A rover's battery is loaded through the side of its main tube. This part closes the opening. Only one is made. Datum: centre of the opening, on the tube's outer face; x along the tube, z up.

- Opening: 206 x 74 mm, corner radius 4, in a 3 mm wall. The outside must be flush.
- Ten M5 screws come through the tube's top and bottom walls at x = 56, 22, -12, -46 and -80, 7 mm below the outer face.
- The battery, 162 x 72 mm, is centred at x = -17.5. Behind it a 1.5 mm thermal pad is squeezed to 1 mm; the battery's near face then lies 12 mm below the outer face. The pack must be pressed against the far wall, which cools it.
- An electronics box covers x = -142 to 62. It needs M4 threads at (5, -32), (-63, -32) and (-96, 0), and a 22 mm lead hole at (46, -4).
- Beyond the box: a key switch M12 x 1, an antenna M6 x 0.75 and a charge socket M8 x 0.75.
- The tube carries 379 N m of twist, a shear flow of 43 N/mm.

This cover has to work as a piece of tube wall. At 43 N/mm and a 34 mm pitch, each screw passes about 1.5 kN, so the edge needs real thread depth. I mill it from 6061-T6, 15 mm thick, and pocket the inside to leave a 3 mm skin. The rim along top and bottom is about 10 mm wide, and the M5 threads run right through it.

Outside it measures 205.7 x 73.85 mm, a close fit in the opening.

Over the battery's length the rim is cut back by 3 mm. It then lands on the battery's face, 12 mm down, and presses the pack on to the far wall. The uncut ends hold it lengthwise with 0.3 mm at each end.

The box's three M4 threads are blind and sit in the rim, where there is depth. Switch, antenna and socket thread into the skin in one column at x = 80, clear of the box.

The part in build123d (millimetres):

```python
"""Hatch. Stands in for the main tube's wall and carries its shear; it presses the battery on to the far wall, which cools it.

The origin lies on the tube's axis: the opening's centre is at x = -104, z = 0, and the outer face is at y = 30, facing +y.
"""

from collections import namedtuple
from build123d import *

LEFT, RIGHT = -1, 1
SIDES = {LEFT: "left", RIGHT: "right"}
YN = (0, -1, 0)
PITCH = {3: 0.5, 4: 0.7, 5: 0.8, 6: 1.0, 8: 1.25, 10: 1.5, 12: 1.75}  # ISO metric
PANEL_PITCH = {6: 0.75, 8: 0.75, 12: 1, 16: 1}
OUTER_W = 60
OUTER_H = 80
WALL = 3
PLUG_PLAY = 0.15  # the tube is cold drawn and never welded; the hatch is finished to the gauged tube
BORE_H = OUTER_H - 2 * WALL - PLUG_PLAY
HATCH_L, HATCH_X, HATCH_R, HATCH_T, HATCH_POCKET, HATCH_LEADS = 206, -104, 4, 15, (180, 54), (-58, -4, 22)
HATCH_SCREWS, HATCH_FIRST, HATCH_PITCH, HATCH_SCREW_Y = 5, -48, 34, 23
PANEL_X = -24
PANEL_ROW = 18
BATTERY, BATTERY_X, PAD_T = (162, 44, 72), -121.5, 1  # fourteen 21700 cells; the pad as squeezed
TRAY_SCREWS = [(-99, -32), (-167, -32), (-200, 0)]
Bore = namedtuple("Bore", "at along d depth kind blind sink pitch", defaults=[0])


def plain(at, along, d, depth, sink=0, blind=False):
    return Bore(at, along, d, depth, "drill", blind, sink)


def tapped(at, along, d, depth, blind=True, pitch=None):
    return Bore(at, along, d, depth, "tap", blind, 0, pitch or PITCH[d])


LOW = (Align.CENTER, Align.CENTER, Align.MIN)


def block(x0, x1, y0, y1, z0, z1, mode=Mode.ADD):
    with Locations(((x0 + x1) / 2, (y0 + y1) / 2, (z0 + z1) / 2)):
        Box(abs(x1 - x0), abs(y1 - y0), abs(z1 - z0), mode=mode)


def drill(holes):
    """Cuts holes; a blind thread is drilled three pitches deeper, and like a blind dowel hole it ends in the drill's point."""
    for h in holes:
        with Locations(Plane(h.at, z_dir=h.along)):
            Cylinder(h.d / 2, h.depth, align=LOW, mode=Mode.SUBTRACT)
            if h.kind == "tap" and h.blind:
                Cylinder((h.d - h.pitch) / 2, h.depth + 3 * h.pitch, align=LOW, mode=Mode.SUBTRACT)
            if h.kind != "drill" and h.blind:
                with Locations((0, 0, h.depth + 3 * h.pitch)):
                    Cone((h.d - h.pitch) / 2, 0, 0.3 * (h.d - h.pitch), align=LOW, mode=Mode.SUBTRACT)
            if h.sink:
                Cone(h.sink / 2, h.d / 2, (h.sink - h.d) / 2, align=LOW, mode=Mode.SUBTRACT)


def on_y(y):
    """Sketch in x and z; extrudes toward -y."""
    return Plane.XZ.offset(-y)


HATCH_SCREWS_X = [HATCH_FIRST - HATCH_PITCH * k for k in range(HATCH_SCREWS)]
HATCH_FACE, HATCH_INSIDE = OUTER_W / 2, OUTER_W / 2 - HATCH_T
BATTERY_FACE = WALL - OUTER_W / 2 + PAD_T + BATTERY[1]
PANEL_HOLES = [tapped((PANEL_X, HATCH_FACE, z), YN, d, WALL, False, PANEL_PITCH[d]) for z, d in ((PANEL_ROW, 12), (0, 6), (-PANEL_ROW, 8))]  # main switch, antenna, charge socket
HATCH_LEAD_HOLE = plain((HATCH_LEADS[0], HATCH_FACE, HATCH_LEADS[1]), YN, HATCH_LEADS[2], WALL)
HATCH_TRAY_HOLES = [tapped((x, HATCH_FACE, z), YN, 4, 7.5) for x, z in TRAY_SCREWS]
HATCH_EDGE_HOLES = [tapped((x, HATCH_SCREW_Y, s * BORE_H / 2), (0, 0, -s), 5, (BORE_H - HATCH_POCKET[1]) / 2, False) for x in HATCH_SCREWS_X for s in SIDES]
BATTERY_BAY = [BATTERY_X + s * (BATTERY[0] / 2 + 0.3) for s in SIDES]

with BuildPart() as part:
    with BuildSketch(on_y(HATCH_FACE)):
        with Locations((HATCH_X, 0)):
            RectangleRounded(HATCH_L - 2 * PLUG_PLAY, BORE_H, HATCH_R)
    extrude(amount=HATCH_T)
    with BuildSketch(on_y(HATCH_FACE - WALL)):
        with Locations((HATCH_X, 0)):
            RectangleRounded(*HATCH_POCKET, 6.5)
    extrude(amount=HATCH_T, mode=Mode.SUBTRACT)
    block(*BATTERY_BAY, HATCH_INSIDE, BATTERY_FACE, -OUTER_H, OUTER_H, Mode.SUBTRACT)
    drill([*PANEL_HOLES, HATCH_LEAD_HOLE, *HATCH_TRAY_HOLES, *HATCH_EDGE_HOLES])

result = part.part
```
